Visitors see this part first when the robot raises an arm: it covers the outward side of the upper arm, from shoulder to elbow. With the shoulder's axis as zero, x outward and z up, the arm's outer link has its face at x 20 and is 31 mm wide, 36 at its ends. The shoulder's ball stops at z -34, and the elbow's column, 50 x 60 mm, reaches up to z -152 and should vanish inside. The inward half of the cover is held by screws on the arm's other link. It meets this part at x 0 in an oval 60 x 60 mm at the top and up to 72 x 76 lower down; its rebate there is 2.3 mm deep under an outer skin of 1.3 mm. No load but the touch of hands; 300 a year.

The inward half is fixed to the arm, so this one needs no screws of its own and its face stays unbroken. It is glued by a lip, 2 long and 1.2 thick, that slides under the neighbour's outer skin with 0.1 of play.

I mould it in white ABS with a 2.6 wall and 1 degree of draft. The surface follows the neighbour's ovals, beginning at z -35 to leave 1 mm under the ball. A raised plate, about 47 x 90 with round corners, stands on the outside. The hollow follows the same step, so the wall stays even and does not sink, and the step's edges have a radius of 1.3.

The lower end slants by 18 degrees through z -169. On the outward side it comes down to about z -179 beside the column, so it covers the column's top by 27. The mould's core forms this slanted end, so nothing has to be trimmed.

The model, in build123d:

```python
"""Outer sleeve."""

import math
from functools import cache
from build123d import *

SEAM = 1
DRAFT = 1
SKIN = 2.6
LIP = 2
LIP_PLAY = 0.1
ROOT_R = SKIN / 2
REBATE = LIP + 0.3
UPPER_ARM = 198
BALL_CUT = -34
SLEEVE_EDGE = -169
SLEEVE_SLANT = 18
SLEEVE = [(z, -x, x, -y, y) for z, x, y in [(-33, 30, 30), (-50, 33.5, 35), (-80, 36, 38), (-130, 35.5, 37), (-185, 33, 35)]]


def tan(degrees):
    return math.tan(math.radians(degrees))


def limb(rows, inset=0):
    """A smooth body through oval sections."""
    with BuildPart() as body:
        for z, x0, x1, y0, y1 in rows:
            with BuildSketch(Plane.XY.offset(z)):
                with Locations(((x0 + x1) / 2, (y0 + y1) / 2)):
                    Ellipse((x1 - x0) / 2 - inset, (y1 - y0) / 2 - inset)
        loft()
    return body.part


def drawn(outline, way, depth=120, draft=DRAFT):
    """What an outline in the parting plane leaves on one side of it, with draft."""
    with BuildPart() as prism:
        face = outline.faces()[0]
        extrude(face if face.normal_at().dot(Vector(way)) > 0 else -face, depth, taper=draft)
    return prism.part


def clamshell(body, outline, way, lip, inside=None, rooms=None):
    """One half of a hollow cover whose skin is body(inset); rooms: its hollow, if a floor divides it. The halves meet in a step: one has the lip, the other its rebate."""
    way = Vector(way)
    with BuildPart() as half:
        add(body(0))
        add(rooms or body(SKIN), mode=Mode.SUBTRACT)
        with BuildPart(mode=Mode.INTERSECT):
            if lip:
                add(drawn(outline, -way, LIP, 0))
                add(body(SKIN / 2 + LIP_PLAY), mode=Mode.INTERSECT)
                if rooms:
                    add(body(SKIN), mode=Mode.SUBTRACT)
            add(drawn(outline, way))
        if inside:
            with BuildPart():
                add(inside)
                add(body(0.75 * SKIN), mode=Mode.INTERSECT)
        if not lip:
            with BuildPart(mode=Mode.SUBTRACT):
                add(body(SKIN / 2))
                add(body(SKIN + 2 * LIP_PLAY), mode=Mode.SUBTRACT)
                add(drawn(outline, way, REBATE, 0), mode=Mode.INTERSECT)
    return half.part


OUTWARD = (1, 0, 0)


@cache
def sleeve_body(inset):
    with BuildPart() as body:
        add(limb(SLEEVE, inset))
        with BuildPart():  # the raised plate outside
            add(limb([(z, x0 + 8, x1 + 4, y0 - 1, y1 + 1) for z, x0, x1, y0, y1 in SLEEVE], inset))
            with BuildSketch(Plane.YZ.offset(10)):
                with Locations((0, -85)):
                    RectangleRounded(50 - 2 * inset, 94 - 2 * inset, 17 - inset)
            extrude(amount=40, taper=5, mode=Mode.INTERSECT)
        if inset in (0, SKIN):  # the plate's step is rounded on both faces of the wall
            flanks = body.faces().filter_by(lambda face: face.bounding_box().min.X > 0 and face.area < 1000)
            fillet(flanks.edges().filter_by(GeomType.BSPLINE), ROOT_R)
    return body.part


SLEEVE_END = Plane((0, 0, SLEEVE_EDGE), z_dir=(tan(SLEEVE_SLANT), 0, 1))


def sleeve_outline():
    with BuildSketch(Plane.YZ) as outline:
        with Locations((0, BALL_CUT - SEAM)):
            Rectangle(100, UPPER_ARM, align=(Align.CENTER, Align.MAX))
    return outline.sketch


with BuildPart() as sleeve:
    add(clamshell(sleeve_body, sleeve_outline(), OUTWARD, True))
    split(bisect_by=SLEEVE_END)

result = sleeve.part
```
